In a gripper's air cylinder, this rod links the piston set to a driver plate, whose facing surfaces stand 52 mm apart. Measured from the driver's face, the driver has a 10 mm seat 2 mm deep, then a 4 mm web for an M6x25 screw; at the other end the piston set has a 10 mm socket 8 mm deep, sealed round its wall by a 10 x 1.5 mm O-ring, then a 5.5 mm web for a second M6x25 screw. It slides 40 mm through a 14 mm bush and a 14 mm lip seal, entering them driver end first, pushes with 1005 N and pulls with 883 N at 8 bar, is exposed to dusty workshop air, and must not leak from end to end; yearly need 1600.

Strength is no issue at 14 mm: where it is bored for the screws, 1005 N over 118 mm² is 9 MPa. What matters is the surface under the seal, so the rod is turned from bright 303 stainless and ground centreless to 13.94 mm.

Shoulders 52 mm apart carry the thrust, and the spigots only locate. The piston's is 9.96 mm, close in its socket, and 7.5 mm long. The driver's is 9.6 mm and 1.5 mm long, so it has 0.4 mm of float and the rod isn't forced out of line. Both stop 0.5 mm short of their seats' floors.

Each M6 thread begins 9 mm deep. The screws then stretch over 13.5 and 15 mm, which helps them stay tight, and still engage 11.5 and 10 mm. The two holes end 7 mm apart, so solid metal keeps the air in. A 30° lead-in at the driver end spares the seal during assembly.

CAD program (FreeCAD, mm):

```python
"""Piston rod. Origin: the shoulder that bears on the driver."""

import FreeCAD as App
import Part
from FreeCAD import Vector
from math import radians, tan

STROKE = 40
RUN_PLAY = 0.04
LEAD_IN = 0.3
TAP_DRILL = {4: 3.3, 5: 4.2, 6: 5, 8: 6.8, 10: 8.5, 28: 27}
POINT = 0.3  # a 118 degree drill's point, in diameters
FLOOR_X = -2.5  # the cylinder's floor, measured along the stroke from the gripper's middle
SEAL_SLOPE = tan(radians(30))
SEAL_LEAD = 0.7
SEAL_RISE = SEAL_LEAD * SEAL_SLOPE
JAW_X = -12.5
SCREW_M = 6
CLEAR_D = 6.6
THREAD_DEPTH, DRILL_DEPTH = 14, 16.5
THREAD_SETBACK = 9  # their threads begin this deep, so that each screw stretches over 13.5 to 15 mm
ROD_D = 14
ROD_PLAY = 0.06
SPIGOT_D = 10
DRIVER_SPIGOT_L = 1.5
PISTON_SPIGOT_L = 7.5
ROD_FLOAT = 0.4
DAMPER_T = 2
DAMPER_SEAT = 1
CARRIER_X = FLOOR_X + STROKE + DAMPER_T - DAMPER_SEAT
ROD_L = CARRIER_X + DAMPER_SEAT - JAW_X


def half_section(*points, on=App.Placement()):
    """A face of (radius, height) points, to be revolved about the normal of a plane."""
    corners = [on.multVec(Vector(r, 0, z)) for r, z in points]
    return Part.Face(Part.makePolygon(corners + corners[:1]))


def tapped(face, m, thread, depth):
    """Half section of a tapped hole below a face."""
    core = TAP_DRILL[m]
    return half_section((0, 1), (m / 2, 1), (m / 2, -thread), (core / 2, -thread), (core / 2, -depth),
                        (0, -depth - POINT * core), on=face)


def seat(face, d, depth, lead=LEAD_IN):
    """Half section of a flat-bottomed seat below a face, with its lead-in."""
    return half_section((0, 0), (d / 2 + lead, 0), (d / 2, -lead), (d / 2, -depth), (0, -depth), on=face)


def revolve(section):
    """A section turned fully about the rod's axis."""
    return section.revolve(Vector(0, 0, 0), Vector(0, 0, 1), 360)


rod_r = (ROD_D - ROD_PLAY) / 2
driver_r = (SPIGOT_D - ROD_FLOAT) / 2
piston_r = (SPIGOT_D - RUN_PLAY) / 2
top = ROD_L + PISTON_SPIGOT_L

rod = revolve(half_section(
    (0, -DRIVER_SPIGOT_L),
    (driver_r - LEAD_IN, -DRIVER_SPIGOT_L),
    (driver_r, -DRIVER_SPIGOT_L + LEAD_IN),
    (driver_r, 0),
    (rod_r - SEAL_RISE, 0),
    (rod_r, SEAL_LEAD),
    (rod_r, ROD_L),
    (piston_r, ROD_L),
    (piston_r, top - LEAD_IN),
    (piston_r - LEAD_IN, top),
    (0, top),
))

setback = App.Placement(Vector(0, 0, -THREAD_SETBACK), App.Rotation())
for face in (App.Placement(Vector(0, 0, top), App.Rotation()),
             App.Placement(Vector(0, 0, -DRIVER_SPIGOT_L), App.Rotation(Vector(1, 0, 0), 180))):
    rod = rod.cut(revolve(seat(face, CLEAR_D, THREAD_SETBACK)))
    rod = rod.cut(revolve(tapped(face * setback, SCREW_M, THREAD_DEPTH, DRILL_DEPTH)))

result = rod.removeSplitter()
Part.show(result)
```
